A ring is needed round a parachute's mouth on a multicopter's hub. It holds the hub's lid down and carries the loose hatch that the parachute throws off. Datum: hub axis, z = 0 on the structural plate, angles anticlockwise, mm.

- Plate: M3 threads at radius 47.5, at 0, 120 and 240 degrees.
- Lid: hole of radius 54.5, top at z = 10.
- Parachute: radius 41 at its foot, with ears to radius 48 at 90, 210 and 330 degrees.
- Steel posts, 8 mm thick, stand at radius 48, at 30, 150 and 270 degrees.
- Hatch: radius 52. Its three 6 x 3 magnets meet their mates at z = 11, radius 47.5, at 60, 180 and 300 degrees. Its three vee keys at 0, 120 and 240 degrees are 2 wide at z = 11, have 45 degree flanks and reach radius 56.
- Outdoors; five a year.

Six lugs have to share the circle with three ears and three posts, which makes an awkward shape to machine. It is easy to print in PA12.

The bore has a radius of 52.4: 0.4 mm clear of both the hatch and the posts. A spigot of radius 54.3 goes down through the lid to the plate, and a flange out to radius 64 covers the lid's edge by 9.5 mm. The flange is glued to the lid: the spigot meets the plate just as the flange meets the lid, so a printing error of 0.2 mm could otherwise leave the lid loose. Three screws in 2.4 mm lugs at the foot therefore hold ring and lid together, and the hatch hides them.

The magnet lugs sit between the screws. They are 5 mm deep, with seats 6.25 mm wide and 3 mm deep, open upwards so the magnets end flush at z = 11. The magnets are glued in, or the hatch would pull them out of these loose seats. The key notches copy the hatch's vees with 0.3 mm of play below and 0.6 mm on each side, so the keys guide the hatch and the magnets decide its height.

CAD program (build123d, mm):

```python
"""Hatch ring. Three screws under the hatch hold it and the lid on the upper plate; three magnets hold the hatch. The brief's z = 0, the top of this plate, is z = 327 here."""

from math import cos, radians, sin
from build123d import *

M3_CLEAR = 3.4
CATCH_D = 9
MAGNET_T = 3
MAGNET_SEAT_D = 6.25
HUB_TOP = 337
HATCH_R = 52
HATCH_RING_R = 64
HATCH_RING_Z = 340
HATCH_Z, HATCH_LUG_R, HATCH_LUG_T = 338, 47.5, 2.4
KEY_R, KEY_FLAT, KEY_H, KEY_PLAY = 56, 2, 2.6, 0.3  # the hatch's three keys
PLATE_Z = 293
PLATE_T = 2
SOCKET_H = 30
SOCKET_Z = PLATE_Z + PLATE_T
UPPER_PLATE_Z = SOCKET_Z + SOCKET_H


def polar(radius, angle):
    return radius * cos(radians(angle)), radius * sin(radians(angle))


LID_SCREWS = [polar(HATCH_LUG_R, 120 * k) for k in range(3)]
HUB_DECK_Z = UPPER_PLATE_Z + PLATE_T
TOP_CATCHES = [Pos(*polar(HATCH_LUG_R, 60 + 120 * k), HATCH_Z) for k in range(3)]


def above(z):
    return Plane.XY.offset(z)


def turned(points):
    """A solid of revolution about z from its section (radius, height)."""
    with BuildPart() as part:
        with BuildSketch(Plane.XZ):
            Polygon(*points, align=None)
        revolve(axis=Axis.Z)
    return part.part


def hatch_keys(play):
    """Three vees with 45 degree flanks: they lead the hatch's magnets onto the ring's, and at any other angle it stands proud."""
    half, bottom, top = KEY_FLAT / 2 + play, HATCH_Z - play, HATCH_Z + KEY_H
    with BuildPart() as part:
        with BuildSketch(*(Plane.YZ.rotated((0, 0, 120 * k)).offset(HATCH_R - 1.5) for k in range(3))):
            Polygon((-half, bottom), (half, bottom), (half + top - bottom, top), (bottom - top - half, top), align=None)
        extrude(amount=KEY_R + play - HATCH_R + 1.5)
    return part.part


bore, spigot = HATCH_R + 0.4, HATCH_R + 2.3
with BuildPart() as part:
    add(turned([(bore, HUB_DECK_Z), (spigot, HUB_DECK_Z), (spigot, HUB_TOP), (HATCH_RING_R, HUB_TOP), (HATCH_RING_R, HUB_TOP + 1), (HATCH_RING_R - 3, HATCH_RING_Z), (bore, HATCH_RING_Z)]))
    for start, z, height in ((0, HUB_DECK_Z, HATCH_LUG_T), (60, HATCH_Z, -MAGNET_T - 2)):
        with BuildSketch(above(z)):
            with PolarLocations(HATCH_LUG_R, 3, start):
                Circle(CATCH_D / 2)
                Rectangle(bore + 0.8 - HATCH_LUG_R, CATCH_D, align=(Align.MIN, Align.CENTER))
        extrude(amount=height)
    with Locations(*((x, y, HUB_DECK_Z) for x, y in LID_SCREWS)):
        Hole(M3_CLEAR / 2, HATCH_LUG_T)
    with Locations(*TOP_CATCHES):
        Hole(MAGNET_SEAT_D / 2, MAGNET_T)
    add(hatch_keys(KEY_PLAY), mode=Mode.SUBTRACT)

result = part.part
```
